Each terminal passes 154 A at about 50 kHz from two cable lugs to a heating coil's copper leg, 3 to 4 mm thick. Positions are from its front face and the tool's axis. The leg enters from the front, 17.5 out, and goes 24 deep. An M6 bolt comes in from the outer side, 6 back, and presses the leg inward with up to 2100 N. The lugs take M5 screws above and below, 34 back and 7 out. Supporting bars fix to the front and rear faces, 50 apart, with M3 screws 7 out. An insulating plate covers the first 1.5 mm beside the axis.

The housing leaves 39 mm of height and 32 mm out from the axis, narrowing to 30 at the top and bottom. The leg brings in heat, and a fan blows lengthwise. The tool is held overhead, so weight counts. We need 20,000 a year.

Everything but the holes is constant along the air flow, so this is a slice of an extrusion. In 6063 it weighs 95 g; copper would be over 300 g. It should be tin-plated, because copper is clamped to it.

The section is an 11 mm high web with three upright limbs, 36 high. The two outer ones are 3 mm cooling fins. The inner one is 11 thick, which leaves 3 mm each side of the M5 threads.

The leg's socket is 4.5 mm with a 7.5 mm, 60 degree funnel. The clamp thread is 12.2 deep and ends 1.55 from the socket's far wall, so the bolt still bites a 3 mm leg. Its core hole is milled flat at 13.7, just short of that wall at 13.75. A pointed drill would leave a pit there and the leg would be bent into it. About 9 mm of thread carries the bolt, 1.5 diameters.

The part in OpenSCAD (millimetres):

```openscad
// Terminal. x = 0 is its front face; y and z are the tool's.

$fn = 96;
eps = 0.01;

SOCKET_Y = 17.5;
TERMINAL_X = -20;
TERMINAL_L = 50;
TERMINAL_H = 36;
TERMINAL_Y = 29;
HUB_H = 11;
INSULATOR_T = 3;
TERMINAL_FINS = [[INSULATOR_T / 2, 11], [17.5, 3], [TERMINAL_Y - 3, 3]];  // y, thickness
SOCKET_D = 4.5;
SOCKET_DEPTH = 24;
SOCKET_MOUTH = 7.5;
MOUTH_ANGLE = 60;
// for legs of 3 to 4; the core hole ends flat inside the socket, whose far wall stays whole
CLAMP_THREAD = 12.2;
CLAMP_FLOOR = 13.7;
TERMINAL_END = TERMINAL_X - TERMINAL_L;
LEAD_X = -54;
LEAD_Y = 7;
CARRIERS = [[TERMINAL_X, 1], [TERMINAL_END, -1]];  // inner face, way out
KNOB_X = -26;

// at, along, diameter, depth, pitch
CLAMP_HOLE = [[KNOB_X - TERMINAL_X, TERMINAL_Y, 0], [0, -1, 0], 6, CLAMP_THREAD, 1];
TERMINAL_HOLES = [
    [[0, SOCKET_Y, 0], [-1, 0, 0], SOCKET_D, SOCKET_DEPTH, 0],
    for (way = [1, -1])
        [[LEAD_X - TERMINAL_X, LEAD_Y, way * TERMINAL_H / 2], [0, 0, -way], 5, 11.5, 0.8],
    for (c = CARRIERS)
        [[c[0] - TERMINAL_X, LEAD_Y, 0], [-c[1], 0, 0], 3, 7.5, 0.5]
];

// Puts the origin at a point and turns z along a unit vector.
module place(at, along) {
    translate(at)
        rotate([0, acos(along[2]), atan2(along[1], along[0])])
            children();
}

// A hole's cylinder, from just outside its face.
module bore(d, depth) {
    translate([0, 0, -eps])
        cylinder(d = d, h = depth + eps);
}

// A drilled hole with its 118 degree point.
module drilled(d, depth) {
    rotate_extrude()
        polygon([[0, -eps], [d / 2, -eps], [d / 2, depth], [0, depth + 0.3 * d]]);
}

module terminal_section() {
    offset(r = 1) offset(delta = -1)        // outer corners
        offset(r = -1) offset(delta = 1) {  // inner corners
            translate([INSULATOR_T / 2, -HUB_H / 2])
                square([TERMINAL_Y - INSULATOR_T / 2, HUB_H]);
            for (fin = TERMINAL_FINS)
                translate([fin[0], -TERMINAL_H / 2])
                    square([fin[1], TERMINAL_H]);
        }
}

module terminal() {
    difference() {
        translate([-TERMINAL_L, 0, 0])
            rotate([90, 0, 90])
                linear_extrude(TERMINAL_L)
                    terminal_section();

        for (hole = TERMINAL_HOLES) {
            d = hole[2];
            depth = hole[3];
            pitch = hole[4];
            place(hole[0], hole[1]) {
                drilled(d - pitch, depth + 1.5 * pitch);
                if (pitch > 0)
                    bore(d, depth);
            }
        }

        place(CLAMP_HOLE[0], CLAMP_HOLE[1]) {
            bore(CLAMP_HOLE[2] - CLAMP_HOLE[4], CLAMP_FLOOR);
            bore(CLAMP_HOLE[2], CLAMP_HOLE[3]);
        }

        // leads the coil's leg in
        place([0, SOCKET_Y, 0], [-1, 0, 0])
            translate([0, 0, -eps])
                cylinder(r1 = SOCKET_MOUTH / 2 + eps * tan(MOUTH_ANGLE / 2), r2 = 0,
                         h = SOCKET_MOUTH / 2 / tan(MOUTH_ANGLE / 2) + eps);
    }
}

terminal();
```
